- End cap of a drone's detachable right outer wing, which is foam. It slides against the inner wing's flat end and is locked there by a spring hook.
- Datum: the aileron's hinge line, at the joint face.
- Wing section: from 191 ahead, 32 thick at most. The aileron needs everything from 1 ahead of the hinge line aft.
- Spar tubes glued into this wing pass through: 10 across, 153 ahead and 8.5 up; 8 across, 23 ahead and 3 up. They take all bending.
- The hook enters 107 ahead and 13.5 up. It is 1.5 thick, with a beam 1.2 deep and a barb that rises 1.2 above the beam, and its barb must catch an edge 14 beyond the joint. A press nub on it rises through the upper skin, 1.5 to 6 from the joint.
- The servo arm's hub, 7 across, turns on the hinge line within 4 of the joint.
- 600 a year.

The foam's end would wear and dent each time the wing is fitted, so it gets a hard cap. ASA is moulded as a tray, with a 1.5 rim that meets the other wing and a 1.8 web glued to the foam.

The web is curved. It lies 6 deep at the leading edge and 14 at the hook, so that the barb snaps behind the web itself and needs no extra ledge. Near the rear tube it is about 15 deep, which gives that bore its length.

The bores taper with the mould's draft, 1 degree a side: from 10.6 at the joint to 10.25 at the web's back, and from 8.6 to 8.1. They centre the tubes and are filled with glue, but a tube could lean more than 1 degree in them. It is the wing's foam, in which the tubes are glued, that holds them square to the joint. A notch in the upper rim lets the nub through to the thumb.

The rear wall stops just over 1 ahead of the hinge line. The servo hub reaches 3.5, so the wall is notched round it.

The part in CadQuery (millimetres):

```python
"""Outer rib right, drawn from the aircraft's datum: x to the right wing, y forward, z up.

A station is the distance aft of the nose tip (y = -station). The hinge line meets the joint face at (427, -539, 203.5).
"""

import math
import cadquery as cq

SPAN, LEADING_EDGE, LEADING_EDGE_Z, INCIDENCE = 2180, 348, 208, 2.9
ROOT_CHORD = 257
TIP_CHORD = 228
TAPER_FROM = 360
THICKNESS, CAMBER, TRAILING_EDGE_T = 0.122, 0.28, 3  # of the chord; of the thickness
OUTER_JOINT = 427
RIB_WALL, RIB_WEB, RIB_PROUD, DRAFT = 1.5, 1.8, 0.35, 1
OUTER_RIB_DEPTH = [(346, 6), (432, 14), (541, 14)]  # station, depth
MAIN_SPAR, REAR_SPAR = (386, 212, 12), (516, 206.5, 10)  # station, height, diameter of the inner wing's spars; this wing's tubes are 2 smaller
SPARS = (MAIN_SPAR, REAR_SPAR)
HINGE_AT = 539
HINGE_Z = 203.5
HINGE_GAP = 1
WING_CATCH = (432, 217)  # station, height
ARM_HUB = 7
CAP_TO = 5.4
CATCH_T = 1.5
CATCH_REACH = 14


def tan(degrees):
    return math.tan(math.radians(degrees))


def peg(root, tip, d):
    """A drafted boss or core pin, d across at its tip."""
    way = cq.Vector(tip) - cq.Vector(root)
    return cq.Solid.makeCone(d / 2 + way.Length * tan(DRAFT), d / 2, way.Length, cq.Vector(root), way)


def wedge(root, tip, across, width, height):
    """A drafted block or core blade, width (along across) by height at its tip."""
    way = cq.Vector(tip) - cq.Vector(root)
    grow = 2 * way.Length * tan(DRAFT)
    return (
        cq.Workplane(cq.Plane(root, across, way))
        .rect(width + grow, height + grow)
        .extrude(way.Length, taper=DRAFT)
    )


def aerofoil(chord, thick, camber=0, inset=0, tail=TRAILING_EDGE_T, upto=None):
    """Points (aft, up) of a four-digit section with a blunt tail, from the tail over the top, round the nose and back."""
    def half(f):
        return 5 * thick * (0.2969 * math.sqrt(f) - 0.126 * f - 0.3516 * f ** 2 + 0.2843 * f ** 3 - 0.1036 * f ** 4) + tail / 2 * f

    def skin(u):
        f = u * u
        mean = camber * (1 - ((f - 0.4) / (0.4 if f < 0.4 else 0.6)) ** 2)
        return complex(f * chord, mean + math.copysign(half(f), u))

    end = ((upto or chord) - max(inset, 0)) / chord
    while inset > 0 and half(end) < inset + 0.7:
        end -= 0.002
    points = []
    for k in range(12, -13, -1):
        u = math.sqrt(end) * k / 12
        along = skin(u + 1e-4) - skin(u - 1e-4)
        point = skin(u) - 1j * inset * along / abs(along)
        points.append((point.real - min(inset, 0) * u ** 4, point.imag))
    return points


def closed(points):
    points = [cq.Vector(p) for p in points]
    return cq.Wire.assembleEdges([
        cq.Edge.makeSpline(points, parameters=list(range(len(points)))),
        cq.Edge.makeLine(points[-1], points[0]),
    ])


def chord_z(station):
    return LEADING_EDGE_Z - (station - LEADING_EDGE) * tan(INCIDENCE)


def chord_at(x):
    return ROOT_CHORD - (ROOT_CHORD - TIP_CHORD) * max(x - TAPER_FROM, 0) / (SPAN / 2 - TAPER_FROM)


def wing_section(x, inset=0, like=None, upto=None):
    """The wing's section at x, or that of another place drawn at x; upto ends it at a station."""
    chord = chord_at(like or x)
    thick = chord * THICKNESS
    points = aerofoil(chord, thick, thick * CAMBER, inset, upto=upto and upto - LEADING_EDGE)
    return closed([(x, -LEADING_EDGE - aft, chord_z(LEADING_EDGE + aft) + up) for aft, up in points])


def outer_rib_space(inset=0):
    """All that lies within 60 inboard of the rib's upright, curved face."""
    start, middle, end = [(OUTER_JOINT + depth - inset, -station) for station, depth in OUTER_RIB_DEPTH]
    return (
        cq.Workplane("XY", origin=(0, 0, -300))
        .moveTo(*start)
        .threePointArc(middle, end)
        .lineTo(end[0] - 60, end[1])
        .lineTo(start[0] - 60, start[1])
        .close()
        .extrude(600)
    )


def wing_tray(joint, depth, inset=0, upto=None):
    """The outside of a rib that reaches depth along x from a joint, or with inset the room in it."""
    return cq.Workplane(obj=cq.Solid.makeLoft([
        wing_section(joint - bool(inset), inset - RIB_PROUD, joint, upto),
        wing_section(joint + depth, inset, joint, upto),
    ], True))


def catch_window():
    """The window whose far edge the barb hooks behind; its floor stops the beam before it can take a set."""
    station, z = WING_CATCH
    return wedge((OUTER_JOINT + CATCH_REACH + 2, -station, z - 0.85),
                 (OUTER_JOINT + CATCH_REACH - 9, -station, z - 0.85), (0, 0, 1), 2.9, CATCH_T + 0.7)


def nub_notch():
    station, z = WING_CATCH
    return wedge((OUTER_JOINT - 1, -station, z + 11), (OUTER_JOINT + 6.6, -station, z + 11), (0, 0, 1), 10, 3)


def hub_notch():
    return wedge((OUTER_JOINT - 1, -HINGE_AT, HINGE_Z), (OUTER_JOINT + CAP_TO - 0.8, -HINGE_AT, HINGE_Z),
                 (0, -1, 0), ARM_HUB + 2, ARM_HUB + 1)


def make_outer_rib_right():
    wall = HINGE_AT - HINGE_GAP
    room = wing_tray(OUTER_JOINT, 17, RIB_WALL, upto=wall - RIB_PROUD).intersect(outer_rib_space(RIB_WEB))
    part = wing_tray(OUTER_JOINT, 17, upto=wall - RIB_PROUD).cut(room)
    for s, z, d in SPARS:
        part = part.union(peg((OUTER_JOINT + 16, -s, z), (OUTER_JOINT, -s, z), d + 1.4))
        part = part.cut(peg((OUTER_JOINT - 1, -s, z), (OUTER_JOINT + 17, -s, z), d - 1.97))
    return part.intersect(outer_rib_space()).cut(catch_window()).cut(nub_notch()).cut(hub_notch())


result = make_outer_rib_right()
```
